Each pod of an electric VTOL drone holds two motor controllers and a power board. They are soldered together on the bench and must go into the pod as one unit, on this part.

- Datum: the boom's axis; x forward, y left, z up.
- It hangs under an aluminium motor mount: flat face at z = -21, two M2 threads at x = 212.5, y = ±3.25.
- Front motor's controller: 42 x 14 x 7 mm, 24 A, socket at its front end. Rear motor's: 32 x 13 x 5 mm, 15 A, socket at its rear end. Both lie beside the boom's centre line, under the tube, whose underside is at z = -11.
- The motors' plugs go in from below after fitting.
- The board's tab has M3 holes at x = 168, y = -4 and -17, with its lower face at z = -19.5. The board is also screwed to the pod.
- Free width in the pod: 50 mm. A battery lies below, with its top at z = -26.
- The controllers' heat must reach the mount.
- 200 a year.

Heat decides the material: a 6061 aluminium plate takes it from the controllers and leads it into the mount. At 1.5 mm thick it carries these light units and leaves the battery its room. A flat plate needs only a laser, which suits 200 a year.

The plate is 62.5 x 47 mm. The controllers lie on top, one each side of an 18 mm spine that meets the mount's face. Heat-conducting glue holds them there against the push of the plugs. They are staggered, with their sockets facing opposite ways. In front of each socket the plate is notched back to the spine, at x = 173 to 188 on the right and from x = 213 forward on the left. A hand can then push the plugs in from below.

The M2 screws pass through 3.2 x 2.4 mm slots, which allow for a pod board that is also fixed elsewhere. Two 4.2 mm holes take pressed M3 standoffs 3 mm long, which set the board's height.

The model, in CadQuery:

```python
"""Controller sled. Carries the pod board and both speed controllers as one unit in the pod's air stream, and leads their heat into the mount and the boom.

x and y are the brief's; z = 0 is the plate's underside, which lies 22.5 below the boom's axis.
"""

import cadquery as cq

FRONT = dict(at=(290, -6), tube_end=-62)
COLLAR_L = 26
PINCH_AT = (6, 15)
SLED_X = (163.5, 226)
SLED_W = 47
SLED_T = 1.5
SLED_SCREW_Y = 3.25
SLED_SLOT, SLED_NOTCHES, SLED_SPINE, STANDOFF = (3.2, 2.4), ((173, 188), 213), 9, (4.2, 3, 3)  # the motors' plugs are reached through the notches
POD_BOARD_X = 141
POD_TAB_HOLES = ((27, 17), (27, 4))


def sled_screws(unit):
    """Under the front mount's lug, between its pinch screws."""
    x = unit["tube_end"] - COLLAR_L + sum(PINCH_AT) / 2
    return [(x, side * SLED_SCREW_Y) for side in (1, -1)]


def pod_board_screws(holes):
    return [(POD_BOARD_X + x, -y) for x, y in holes]  # its parts face down


def sled_holes():
    return [(x + FRONT["at"][0], y) for x, y in sled_screws(FRONT)]


(back, front), (rear_notch, front_notch), half = SLED_X, SLED_NOTCHES, SLED_W / 2
corners = [(back, -half), (rear_notch[0], -half), (rear_notch[0], -SLED_SPINE), (rear_notch[1], -SLED_SPINE), (rear_notch[1], -half), (front, -half),
           (front, SLED_SPINE), (front_notch, SLED_SPINE), (front_notch, half), (back, half)]
sled = (
    cq.Workplane("XY")
    .polyline(corners)
    .close()
    .extrude(SLED_T)
    .edges("|Z")
    .fillet(2)
)
slots = cq.Workplane("XY").pushPoints(sled_holes()).slot2D(*SLED_SLOT).extrude(SLED_T)
tab_holes = cq.Workplane("XY").pushPoints(pod_board_screws(POD_TAB_HOLES)).circle(STANDOFF[0] / 2).extrude(SLED_T)

result = sled.cut(slots).cut(tab_holes)
```
